- Main half of a rail-mounted 230 V meter's case; 100,000 yearly.
- Datum: d from back, h from mid-height, z from right face. Left cover closes it at z = 16.8; its tongues fill the port notches down to the screwdriver holes and signal blocks, and its hooks, 4 wide at d = 27, catch in the end walls at z = 8.8. Room: 110 high, 66 deep; nose 45 high.
- Rail lips bear at d = 5.2, upper edge h = 18.7; release lift under 2 mm. Sprung catch below: slide 14.4 x 1.5, travel 3, 23 N.
- Main board underside z = 3.4, with 4.9 holes (half-round notches at the rear) round 2 mm rivets, to be insulated, at (d, h) = (8.8, ±30.5), (48.4, ±16).
- Flap pins 1.6 at (35.3, ±37), (50.7, ±23.7); 0.8 sealing wire passes 10.4 beyond each.
- Mains clamps 9 x 6 at h = ±42.6, screws forward, wires from the ends; 0.5 N m, 100 N.
- Signal blocks 7.5 x 7.3 at h = ±27.45, fronts d = 48.4.
- Display board 41.8 x 1.2, face d = 57.
- Two mould slides at most; parts enter from the left.

Everything enters from the left, so the mould opens that way too. The cavity is 15.2 mm deep and 0.5 degrees of draft costs only 0.13 mm. PC V0 insulates, resists flame and stays stiff. The floor is 1.6 mm at its rim, 1.3 under the field recessed in its outer face and 1.0 at the blind slots there; the edge walls are about 1.2.

The two permitted slides go to the ends, where they form the wire mouths and sealing eyes. Ports for screwdrivers and signal blocks face forward, so they are notches open to the seam and need no third slide.

Bosses 6.4 mm across seat the board at z = 3.4. Tubes 4.7 mm across rise through its holes and notches and keep at least 1 mm of plastic round each rivet. Close-fitting pockets take the clamps' torque, with lead-ins because the electronics drop in as one unit. The fixed rail hook overlaps the lip by 1.7 mm, within the permitted lift, and its slot narrows toward the root to draw the lip in.

The part in build123d (millimetres):

```python
"""Shell."""

from math import radians, tan
from build123d import *

WIDTH, TOP = 18, 50
REAR_D = 36.7
MID_D, MID_H = 52.1, 38.1
NOSE_D, NOSE_H = 64.5, 22.5
CHAMFER, BEVEL_D, BEVEL_H = 1.5, 1.7, 45.5
SIDE = 1.2
WALL, RIB, FLOOR, DRAFT, PLAY, LOOSE, LEAD_IN = 1.2, 1, 1.6, 0.5, 0.2, 0.3, 0.4
MIDDLE, SEAM = WIDTH / 2, WIDTH - SIDE
LEAN = (SEAM - FLOOR) * tan(radians(DRAFT))
RIM, FIELD_DEEP, FIELD_CORNER = 3, 0.3, 1.3
FIELD_REAR, FIELD_MID, FIELD_RAIL = 32.7, 48.7, 22.1
SLOTS_AT, SLOT_PITCH, SLOT = (17, 39.1), (8.9, 2.1), (7.6, 1.5)
RIVETS = [(d, end * h) for d, h in ((8.8, 30.5), (48.4, 16)) for end in (1, -1)]
COUNTERBORE = 4.5
RIVET_HOLE = 2.2
BOSS_D = 6.4
TUBE_D = 4.7
TUBE_TOP = 15.4
RAIL_FLOOR = 5.2
RAIL_TOP = 18.7
LIP_SLOT = 1.3
LIP_ROOT = 1.1
HOOK_REACH, HOOK_TIP, HOOK_ROOT = 1.7, 2.5, 21
RAIL_LOW, HOOK_D = -RAIL_TOP, RAIL_FLOOR - LIP_SLOT
RAIL_SEAT = 34.4
CATCH_TRAVEL = round(2 * RAIL_TOP - RAIL_SEAT, 1)  # 0.4 more than frees the hook from a rail of 35.3
CATCH_FOOT = 1.6
CHANNEL_D, CHANNEL_TOP, CHANNEL_LOW, CHANNEL_LIP = 3.2, -21, -36.2, 3.8
SPRING_AT = 5.1
SPRING_OD = 4.8
SPRING_ROOM = SPRING_AT + SPRING_OD / 2 + LOOSE
SPRING_LOW = WALL - TOP + LEAN / 2
SPRING_FITTED = CHANNEL_LOW - LEAN - CATCH_FOOT - SPRING_LOW
MAINS_PIVOT, SIGNAL_PIVOT = PIVOTS = (35.3, 37), (50.7, 23.7)
PIN_D, SWELL, MAINS_SWELL, SIGNAL_SWELL = 1.6, 0.4, 40.6, 25.2  # the sides swell round the pins, up to these heights
FLAP_FACE = 1
FLAP_BACK = 2
EYE_AT, EYE_W, EYE_T, EYE_OUT, EYE_HOLE = 10.4, 3.4, 1.3, 1.3, 1.3
PIP_AT, PIP_R, PIP_OUT = 8.8, 0.55, 0.35
STAY_AT, STAY_R, STAY_OUT = (1.3, 0.9), 0.5, 0.3  # bumps behind which an open flap stays
EAR_W, EAR_TOP = 1.1, 38.4
MAINS_WALL, SIGNAL_WALL = (d - FLAP_BACK for d, h in PIVOTS)
DIMPLES = [(d - 0.05, h + PIP_AT) for d, h in PIVOTS]  # set back, so that they draw the flaps shut
STAYS = [(d + STAY_AT[0], h + STAY_AT[1]) for d, h in PIVOTS]
SHELF = MAINS_PIVOT[1] - FLAP_FACE - PLAY
SHELF_D, WIRE_ROOM, POST_T = 37, 3.2, 2
LEDGE = SHELF - WIRE_ROOM
TERMINAL_H, DRIVER_HOLE, MOUTH = 42.6, 4.8, 4.3
HEAD_SUNK = 4  # keeps the screw 6.3 from a sealing wire
SCREW_L = 8
HEAD_H = 2.4
HEAD_PLAY = 0.5
CAGE_W, CAGE_L, CAGE_T, CAGE_R, CAGE_TRAVEL, POCKET_WALL = 9, 6, 1.5, 0.75, 3.2, 1.4
GUARD_W, GUARD_L = 2.6, 3  # the tongue that shuts the mouth behind the cage
TAB_W = 5
TAB_T = 1
TAB_SEAT = 1.2
TAB_LEG_H = 33.7
HEAD_STOP = MAINS_WALL - HEAD_SUNK
SCREW_AT = HEAD_STOP - HEAD_PLAY - HEAD_H
TAB_AT = SCREW_AT - SCREW_L - TAB_T / 2
CAGE_AT = TAB_AT - TAB_T / 2 - CAGE_TRAVEL - CAGE_T
POCKET_LOW, POCKET_TOP = (TERMINAL_H + way * (CAGE_L / 2 + PLAY) for way in (-1, 1))
GUARD_BACK, GUARD_TOP = CAGE_AT - GUARD_L - LOOSE, TERMINAL_H + CAGE_L / 2 + CAGE_R + CAGE_T + LOOSE
TAB_TIP = POCKET_TOP + TAB_SEAT
MOUTH_AT = CAGE_AT + CAGE_T + CAGE_TRAVEL / 2 - PLAY
SNAP_AT = 27
SNAP_W = 4
SNAP_L = 8
SNAP_NOSE = 2
BLOCK_W = 7.5
BLOCK_T = 7.3
BLOCK_L = 8.5
BLOCK_PORT = 2.8
BLOCK_MOUTH = 2.6
WIRE_SLOT = 4.4
BLOCK_AT, BLOCK_H = SIGNAL_WALL - LOOSE - BLOCK_L, LEDGE - WALL - LOOSE - BLOCK_T / 2
WINDOW_H, OPENING = 2.75, (8.6, 28.5)
BEZEL_T, BEZEL_SEAT, NOSE_LIP = 1.5, 62.5, 20.2
PANE_T = 1
REVEAL = 1.1
SILL = 2
SWITCH_H = 5
BEZEL_BACK = NOSE_D - BEZEL_T
PANE_AT = NOSE_D - REVEAL - PANE_T
MAIN_Z = 3.4
DISPLAY_L = 41.8
DISPLAY_T = 1.2
DISPLAY_GRIP = 1.2
DISPLAY_FACE = BEZEL_BACK - RIB - SWITCH_H
DISPLAY_BACK = DISPLAY_FACE - DISPLAY_T
ON = (Align.CENTER, Align.CENTER, Align.MIN)
BACK_CORNER = [(0, BEVEL_H), (BEVEL_D, TOP)]
STEPS = [(MAINS_WALL, TOP), (MAINS_WALL, SHELF), (SHELF_D, SHELF), (SHELF_D, LEDGE),
         (SIGNAL_WALL, LEDGE), (SIGNAL_WALL, NOSE_H), (BEZEL_SEAT, NOSE_H)]
FOOT = [(0, RAIL_LOW), (RAIL_FLOOR, RAIL_LOW), (RAIL_FLOOR, RAIL_TOP), (RAIL_FLOOR - LIP_ROOT, RAIL_TOP),
        (HOOK_D, RAIL_TOP - HOOK_REACH), (HOOK_TIP, RAIL_TOP - HOOK_REACH), (0, HOOK_ROOT)]
CHANNEL = [(SPRING_ROOM, CHANNEL_LOW), (CHANNEL_D, CHANNEL_LOW), (CHANNEL_D, CHANNEL_TOP), (RAIL_FLOOR, CHANNEL_TOP)]


def both_ends(points):
    """The points of the upper end, then those of the lower end on the way back."""
    return [*points, *((d, -h) for d, h in reversed(points))]


def outline(*points):
    """A polygon through points that run clockwise."""
    return Polygon(*reversed(points), align=None)


def span(x0, x1, y0, y1, mode=Mode.ADD):
    """A rectangle by its four sides."""
    with Locations(((x0 + x1) / 2, (y0 + y1) / 2)):
        Rectangle(abs(x1 - x0), abs(y1 - y0), mode=mode)


def side_plate():
    """What shell and cover have alike: the outer face lies on z = 0."""
    with BuildPart() as side:
        with BuildSketch():
            outline(*both_ends([
                *BACK_CORNER, (REAR_D - CHAMFER, TOP), (REAR_D, TOP - CHAMFER),
                (REAR_D, MAINS_SWELL + SWELL), (REAR_D + SWELL, MAINS_SWELL), (REAR_D + SWELL, MID_H),
                (MID_D - CHAMFER, MID_H), (MID_D, MID_H - CHAMFER),
                (MID_D, SIGNAL_SWELL + SWELL), (MID_D + SWELL, SIGNAL_SWELL), (MID_D + SWELL, NOSE_H),
                (NOSE_D - CHAMFER, NOSE_H), (NOSE_D, NOSE_H - CHAMFER)]), *FOOT)
            with Locations(*both_ends(PIVOTS)):
                Circle((PIN_D + PLAY) / 2, mode=Mode.SUBTRACT)
            with Locations(*RIVETS):
                Circle(COUNTERBORE / 2, mode=Mode.SUBTRACT)
        extrude(amount=SIDE)
        with BuildSketch() as field:
            outline(*both_ends([
                (RAIL_FLOOR + RIM, FIELD_RAIL), (RIM, FIELD_RAIL), (RIM, TOP - RIM), (FIELD_REAR, TOP - RIM),
                (FIELD_REAR, MID_H - RIM), (FIELD_MID, MID_H - RIM), (FIELD_MID, NOSE_H - RIM),
                (NOSE_D - RIM, NOSE_H - RIM)]))
            chamfer(field.vertices(), FIELD_CORNER)
        extrude(amount=FIELD_DEEP, mode=Mode.SUBTRACT)
        with BuildSketch():  # blind slots
            with Locations(*both_ends([SLOTS_AT])), GridLocations(*SLOT_PITCH, 2, 2):
                SlotOverall(*SLOT)
        extrude(amount=2 * FIELD_DEEP, mode=Mode.SUBTRACT)
        with BuildSketch(Plane.XY.offset(SIDE)):  # ears beside the signal flaps
            for end in (1, -1):
                span(SIGNAL_WALL - WALL, SIGNAL_WALL, end * LEDGE, end * EAR_TOP)
        extrude(amount=EAR_W)
        with BuildSketch(Plane.XY.offset(SIDE)):  # lip behind the catch
            span(0, WALL, CHANNEL_LOW + PLAY, RAIL_LOW)
        extrude(amount=CHANNEL_LIP - SIDE)
        with BuildSketch(Plane.XY.offset(SIDE)):  # sill that carries window and bezel and screens the LCD's pins
            span(PANE_AT - WALL, PANE_AT, WINDOW_H - OPENING[1] / 2, WINDOW_H + OPENING[1] / 2)
        extrude(amount=SILL, taper=3)
        with Locations(*[(d, h, SIDE + STAY_OUT - STAY_R) for d, h in both_ends(STAYS)]):
            Sphere(STAY_R)
        with Locations(*[(d, h, SIDE + PLAY + PIP_R - PIP_OUT) for d, h in both_ends(DIMPLES)]):
            Sphere(PIP_R, mode=Mode.SUBTRACT)  # dimples of the flaps' detents
    return side.part


def guides():
    """Ribs that keep the cages, the tabs and the spring in the middle"""
    with BuildPart() as ribs:
        with BuildSketch(Plane.XY.offset(FLOOR)):
            for h in (TERMINAL_H, -TERMINAL_H):
                span(CAGE_AT + WALL, SCREW_AT, h - RIB / 2, h + RIB / 2)
        extrude(amount=MIDDLE - CAGE_W / 2 - LOOSE - FLOOR, taper=DRAFT)
        with BuildSketch(Plane.XY.offset(SIDE)):  # on the tab's edge, at both sides of the cage
            for end in (1, -1):
                span(TAB_AT - TAB_T / 2, TAB_AT + TAB_T / 2, end * (POCKET_LOW - POCKET_WALL - LOOSE), end * POCKET_LOW)
                span(GUARD_BACK + 2 * RIB, TAB_AT + TAB_T / 2, end * POCKET_TOP, end * TAB_TIP)
        extrude(amount=MIDDLE - TAB_W / 2 - SIDE, taper=DRAFT)
        with BuildSketch(Plane.XY.offset(SIDE)):  # behind the tab's tip, beside the cage's tongue
            for end in (1, -1):
                span(GUARD_BACK + 2 * RIB, TAB_AT - TAB_T / 2, end * POCKET_TOP, end * TAB_TIP)
        extrude(amount=MIDDLE - GUARD_W / 2 - LOOSE - SIDE, taper=DRAFT)
        chamfer(ribs.edges().group_by(Axis.Z)[-1], PLAY)
        with BuildSketch(Plane.XY.offset(FLOOR)):
            span(SPRING_AT - WALL / 2, SPRING_AT + WALL / 2, SPRING_LOW + WALL, SPRING_LOW + SPRING_FITTED - CATCH_TRAVEL - RIB)
        extrude(amount=MIDDLE - SPRING_OD / 2 - LOOSE - FLOOR, taper=DRAFT)
    return ribs.part


def rooms():
    """The inside of the shell at the seam"""
    with BuildSketch() as room:
        outline(*BACK_CORNER, *both_ends(STEPS), (SPRING_ROOM, -TOP), *CHANNEL,
                (RAIL_FLOOR, RAIL_TOP), (CHAMFER, RAIL_TOP), (0, HOOK_ROOT))
        offset(amount=-WALL, kind=Kind.INTERSECTION)
        fillet(room.vertices().filter_by(lambda v: v.X < CAGE_AT or (abs(v.Y) < SHELF and v.X < SIGNAL_WALL)), WALL / 2)
        span(DISPLAY_FACE, NOSE_D, -NOSE_LIP, NOSE_LIP)
        for end in (1, -1):
            span(CAGE_AT - WALL, MAINS_WALL, end * (POCKET_LOW - POCKET_WALL), end * TOP, Mode.SUBTRACT)
            span(GUARD_BACK - WALL, CAGE_AT, end * (POCKET_TOP - 2 * WALL), end * TOP, Mode.SUBTRACT)
            span(CAGE_AT - LEAN, HEAD_STOP, end * POCKET_LOW, end * POCKET_TOP)  # cage pocket
            span(HEAD_STOP + RIB, MAINS_WALL - WALL, end * POCKET_LOW, end * POCKET_TOP)  # gap before the screw's head
            span(GUARD_BACK, TAB_AT, end * (POCKET_TOP - WALL), end * GUARD_TOP)  # way of the cage's tongue
            span(TAB_AT + TAB_T + WALL, MAINS_WALL - WALL, end * (POCKET_TOP + RIB), end * (TOP - WALL))  # room of the cover's hook
            for d in (DISPLAY_BACK - PLAY - RIB, DISPLAY_FACE + LOOSE):  # display board groove
                span(d, d + RIB, end * (DISPLAY_L / 2 - DISPLAY_GRIP), end * NOSE_H, Mode.SUBTRACT)
        Polygon((SPRING_ROOM, WALL - TOP), *CHANNEL, (RAIL_FLOOR, RAIL_LOW + RIB), (-RIB, RAIL_LOW + RIB),
                (-RIB, CHANNEL_LOW), (WALL, CHANNEL_LOW), (WALL, PLAY - BEVEL_H),
                (2 * SPRING_AT - SPRING_ROOM, WALL - TOP), align=None)  # channel of catch and spring
    return room.sketch


def notches():
    """What opens toward the seam at each end: ports, the tab's seat and lead-ins"""
    edge, seat = MIDDLE + TAB_W / 2, TAB_T / 2 + TAB_W * tan(radians(DRAFT))
    flank = [(TAB_T / 2 + LEAD_IN, SEAM), (seat, edge), (TAB_T / 2, edge - TAB_W)]
    with BuildPart() as cuts:
        with BuildSketch(Plane.YZ.offset(HEAD_STOP - PLAY)) as port:  # for the screwdriver
            with Locations((TERMINAL_H, MIDDLE - DRIVER_HOLE / 2)):
                Trapezoid(DRIVER_HOLE + 2 * LEAN, SEAM - FLOOR, 90 + DRAFT, align=ON[1:])
            fillet(port.vertices().group_by(Axis.Y)[0], DRIVER_HOLE / 2 - LOOSE)
        extrude(amount=HEAD_SUNK + PLAY)
        with BuildSketch(Plane.XY.offset(SEAM)), Locations((SIGNAL_WALL, BLOCK_H)):  # round the screw block
            Rectangle(4 * WALL, BLOCK_T + 2 * LOOSE)
        extrude(amount=MIDDLE - BLOCK_W / 2 - LOOSE - SEAM, taper=DRAFT)
        with BuildSketch(Plane.XZ.offset(-TAB_LEG_H)):
            outline(*[(TAB_AT + d, z) for d, z in flank], *[(TAB_AT - d, z) for d, z in reversed(flank)])
        extrude(amount=TAB_LEG_H - TAB_TIP - PLAY)
        with BuildSketch(Plane.XY.offset(SEAM)):
            span(CAGE_AT - LEAD_IN, HEAD_STOP + LEAD_IN, POCKET_LOW - LEAD_IN, POCKET_TOP + LEAD_IN)
        extrude(amount=-2, taper=15)
        mirror(about=Plane.XZ)
        with BuildSketch(Plane.XY.offset(SEAM)):  # ramp down to the spring's seat
            span(SPRING_AT - SPRING_OD / 2, SPRING_AT + SPRING_OD / 2, WALL / 2 - TOP, -BEVEL_H)
        extrude(amount=-3, taper=15)
    return cuts.part


def end_holes():
    """At each end a funnel for the mains wire, a flared slot for the signal wires and the eye of the cover's hook"""
    with BuildPart() as holes:
        with BuildSketch(Plane.XZ.offset(-TOP)), Locations((MOUTH_AT, MIDDLE)):
            Circle(MOUTH / 2)
        extrude(amount=TOP - GUARD_TOP + PLAY, taper=10)
        with BuildSketch(Plane.XZ.offset(-LEDGE)), Locations((BLOCK_AT + BLOCK_MOUTH, MIDDLE)):
            RectangleRounded(WIRE_SLOT, BLOCK_W, BLOCK_PORT / 2)
        extrude(amount=WALL + PLAY, taper=20)
        with BuildSketch(Plane.XZ.offset(-TOP)):
            span(SNAP_AT - SNAP_W / 2 - PLAY, SNAP_AT + SNAP_W / 2 + PLAY, SEAM - SNAP_L - SNAP_NOSE, SEAM - SNAP_L)
        extrude(amount=WALL + PLAY)
        mirror(about=Plane.XZ)
    return holes.part


side, room, ribs = side_plate(), rooms(), guides()
with BuildPart() as shell:
    with BuildSketch(Plane.XY.offset(SIDE)):
        outline(*both_ends(BACK_CORNER + STEPS), *FOOT)
    extrude(amount=SEAM - SIDE, taper=DRAFT)
    with BuildSketch(Plane.XY.offset(SEAM)):
        add(room)
    extrude(amount=FLOOR - SEAM, taper=DRAFT, mode=Mode.SUBTRACT)
    with BuildSketch(Plane.XY.offset(SIDE)):  # the floor ends behind the window
        span(PANE_AT - WALL / 2, NOSE_D, LEAN - NOSE_LIP, NOSE_LIP - LEAN)
    extrude(amount=FLOOR - SIDE, mode=Mode.SUBTRACT)
    add([side, ribs])  # the right side repeats the left
    with Locations(*[(d, h, FLOOR) for d, h in RIVETS]):  # seats of the main board
        Cylinder(BOSS_D / 2, MAIN_Z - FLOOR, align=ON)
    with BuildSketch(Plane.XY.offset(MAIN_Z)), Locations(*RIVETS):  # tubes that insulate the rivets
        Circle(TUBE_D / 2)
    extrude(amount=TUBE_TOP - MAIN_Z, taper=DRAFT)
    with Locations(*[(d, h, SIDE) for d, h in RIVETS]):
        Cone(RIVET_HOLE / 2, RIVET_HOLE / 2 + LEAN, TUBE_TOP - SIDE, align=ON, mode=Mode.SUBTRACT)
    with Locations((SIGNAL_WALL - POST_T / 2, 0, MIDDLE)), GridLocations(0, SHELF + LEDGE - PLAY, 1, 2):
        Box(POST_T, WIRE_ROOM + PLAY, EYE_W)  # posts that carry the front eyes and stop the mains flaps
    for d, h in both_ends([(d, h + EYE_AT) for d, h in PIVOTS]):  # sealing eyes
        with BuildSketch(Plane.XZ.offset(-h)) as eye:
            span(d - FLAP_BACK - PLAY, d + EYE_OUT, MIDDLE - EYE_W / 2, MIDDLE + EYE_W / 2)
            fillet(eye.vertices().group_by(Axis.X)[-1], RIB)
            with Locations((d + EYE_OUT - RIB - EYE_HOLE / 2, MIDDLE)):
                Circle(EYE_HOLE / 2, mode=Mode.SUBTRACT)
        extrude(amount=EYE_T / 2, both=True)
    add([notches(), end_holes()], mode=Mode.SUBTRACT)

result = shell.part
```
